Before and between boards, the coating valves purge into small vessels at the front of the machine. Please design the vessel: four a machine, 800 a year.

Each drops into a 51.5 mm round hole in a 1.5 mm sheet shelf and must lift out by hand for cleaning. The shelf's top is the datum. Neighbouring holes are as close as 60 mm between centres, and there is over 100 mm free beneath.

A valve comes down into the vessel with its air fitting, which sweeps a circle 46 mm across about the valve's axis. The tip may go to 30 mm below the rim. Each vessel should hold at least 50 mL to the brim. The contents are solvent-borne lacquer, which dries hard and is scraped or soaked off.

Scraping and soaking off dried lacquer call for a smooth, solid vessel without seams, so I turn it from stainless 303 bar in two chuckings. Much of the bar becomes swarf, but 800 a year won't pay for a drawing tool.

The bore is 48 mm, which leaves 1 mm all round the air fitting's 46 mm sweep. Outside it is 55 mm, so vessels at 60 mm centres stand 5 mm apart. Below the shelf it steps in to 51 mm, an easy fit in the 51.5 mm hole. The step rests on the shelf, and the vessel needs no fastening.

The rim is 30 mm up, which leaves plenty to grip. The floor's upper face lies 7 mm below the shelf, so the cup is 37 mm deep and a tip at its lowest stays 7 mm off the floor. It holds 1,810 mm² x 37 = 67 mL. The floor is 3 mm thick.

The part in CadQuery (millimetres):

```python
"""Cup."""

import cadquery as cq

CUP_D = 55
CUP_BORE = 48
CUP_H = 30

result = (
    cq.Workplane("XZ")
    .moveTo(0, -10)
    .lineTo((CUP_D - 5) / 2, -10)
    .lineTo((CUP_D - 4) / 2, -9.5)
    .lineTo((CUP_D - 4) / 2, 0)
    .lineTo(CUP_D / 2, 0)
    .lineTo(CUP_D / 2, CUP_H)
    .lineTo(CUP_BORE / 2, CUP_H)
    .lineTo(CUP_BORE / 2, -7)
    .lineTo(0, -7)
    .close()
    .revolve(360, (0, 0, 0), (0, 1, 0))
)
```
